Water at 200 bar, tested at 300 bar, leaves a turning hose reel through this piece, which runs from an elbow on the reel's axis to the hose's nipple. The elbow grips a 15 mm tube with a cutting ring, its tube stop lying 21 mm from the axis; from that stop, the nipple's socket (15.2 mm wide, 8.5 mm deep) has its mouth 69.6 mm along the first leg and 65.7 mm to the side, and points 160° away from the leg's direction. A 17 mm wide clamp must grip a straight length just behind the nipple, all of it has to stay within 150 mm of the axis, and someone may tighten the hose with 40 N m and a single spanner; 1,500 a year.

The single spanner decides the wall. A tube of 15 × 2 mm has a section modulus of 236 mm³, so 40 N m bends it with 170 MPa, against 210 MPa yield for 304. A 1.5 mm wall would see 204 MPa. At 300 bar the hoop stress is only 100 MPa, and the bore is 11 mm.

One bend of 160° reaches the nipple. Its 30 mm radius is two diameters, which a mandrel bender manages in this tube. The bend's outside stays within 143 mm of the axis.

The first leg is 80 mm and straight, so the cutting ring bites on a round tube. The last straight is 30 mm: 8 mm in the socket, 17 mm for the clamp and 5 mm to spare. The 304 also welds well to the nipple, and the finished tube is passivated.

CAD program (CadQuery, mm):

```python
"""Outlet tube."""

import math

import cadquery as cq

TUBE_D, TUBE_WALL, TUBE_R = 15, 2, 30
TUBE_LEG = 80
TUBE_BEND = 160
TUBE_STRAIGHT = 30


def neck_point(bend):
    """Point on the neck's centreline after turning by bend degrees."""
    a = math.radians(bend)
    return (TUBE_LEG + TUBE_R * math.sin(a), TUBE_R * (1 - math.cos(a)))


path = (
    cq.Workplane("XY")
    .lineTo(TUBE_LEG, 0)
    .threePointArc(neck_point(TUBE_BEND / 2), neck_point(TUBE_BEND))
    .polarLine(TUBE_STRAIGHT, TUBE_BEND)
)

result = (
    cq.Workplane("YZ")
    .circle(TUBE_D / 2)
    .circle(TUBE_D / 2 - TUBE_WALL)
    .sweep(path)
)
```
